The power switch of a floating ball sits outside, sealed in a small latex balloon. Design the piece inside the balloon that holds the switch and protects it. Datum: balloon axis, x from its mouth, z away from the ball.

- Balloon inside: neck radius 2.9 mm up to x = 14, widening to a round bulb of radius 6.7 centred at x = 37. Sealant fills it up to x = 25.
- Slide switch: 8.5 x 3.7 x 3.5 mm, lever 2 mm high on top with 2 mm of travel along x. Three pins at 2.5 mm pitch stand 3.2 mm out below.
- Two 1 mm wires come from the neck and are soldered to the pins.
- A fingertip works the lever through the latex.
- The ball can land on it with 30 N; the lever must not take that.
- One a year.

The outside has to fill a stretched balloon and the inside has to hold a switch, pins and wires. For one piece, printing in PA12 powder gives both without tooling, and the powder leaves through the same openings that switch and wires use.

The body follows the balloon's inside from x = 25 to the tip of the bulb. The switch is glued into a seat with 0.15 mm of play a side, centred at x = 34.5. Under it a well of 7 x 2.6 mm, 3.6 deep, encloses pins and solder joints. A 3 mm wire way slopes down into it at 22 degrees from the neck end.

Above the switch a scoop is cut across, 9 mm long at its floor and flaring at 30 degrees each way for the fingertip. The lever's top lies 4.5 mm above the axis and the scoop's shoulders at about 5.5. Flat ground therefore lands on the shoulders and stays 1 mm off the lever.

The model, in build123d:

```python
"""Switch guard."""

import math
from build123d import *

SWITCH_L = 8.5
SWITCH_W = 3.7
SWITCH_H = 3.5
SWITCH_PIN_PITCH = 2.5
GUARD_FROM, SWITCH_X, SWITCH_Z, SWITCH_PLAY = 25, 34.5, -1, 0.15
SCOOP_L, SCOOP_FLARE = 9, 30
WELL_L, WELL_W, WELL_H, WIRE_WAY_D, WIRE_WAY_DIP = 7, 2.6, 3.6, 3, 22
BALLOON_L = 44
BULB_R = 7
NECK_R = 3.2
NECK_L = 14
LATEX = 0.3
BULB_X = BALLOON_L - BULB_R
UP = (Align.CENTER, Align.CENTER, Align.MIN)
DOWN = (Align.CENTER, Align.CENTER, Align.MAX)


def balloon_form(inset):
    """The balloon's solid form, less inset all round."""
    neck, bulb = NECK_R - inset, BULB_R - inset
    with BuildPart() as form:
        with BuildSketch():
            with BuildLine():
                Polyline((BULB_X + bulb, 0), (0, 0), (0, neck), (NECK_L, neck))
                Spline((NECK_L, neck), (BULB_X, bulb), tangents=((1, 0), (1, 0)))
                RadiusArc((BULB_X, bulb), (BULB_X + bulb, 0), bulb)
            make_face()
        revolve(axis=Axis.X)
    return form.part


floor, flare = SWITCH_Z + SWITCH_H, BULB_R * math.tan(math.radians(SCOOP_FLARE))
with BuildPart() as guard:
    add(balloon_form(LATEX))
    split(bisect_by=Plane.YZ.offset(GUARD_FROM), keep=Keep.TOP)
    with BuildSketch(Plane.XZ):  # the finger's scoop
        with Locations((SWITCH_X, floor)):
            Polygon((-SCOOP_L / 2, 0), (SCOOP_L / 2, 0), (SCOOP_L / 2 + flare, BULB_R), (-SCOOP_L / 2 - flare, BULB_R), align=None)
    extrude(amount=BULB_R, both=True, mode=Mode.SUBTRACT)
    with Locations((SWITCH_X, 0, SWITCH_Z)):  # the seat, and under it the well for pins and solder joints
        Box(SWITCH_L + 2 * SWITCH_PLAY, SWITCH_W + 2 * SWITCH_PLAY, SWITCH_H, align=UP, mode=Mode.SUBTRACT)
        Box(WELL_L, WELL_W, WELL_H, align=DOWN, mode=Mode.SUBTRACT)
    with Locations(Pos(GUARD_FROM, 0, 0) * Rot(0, 90 + WIRE_WAY_DIP, 0)):
        Cylinder(WIRE_WAY_D / 2, 2 * (SWITCH_X - SWITCH_PIN_PITCH - GUARD_FROM), mode=Mode.SUBTRACT)

result = guard.part
```
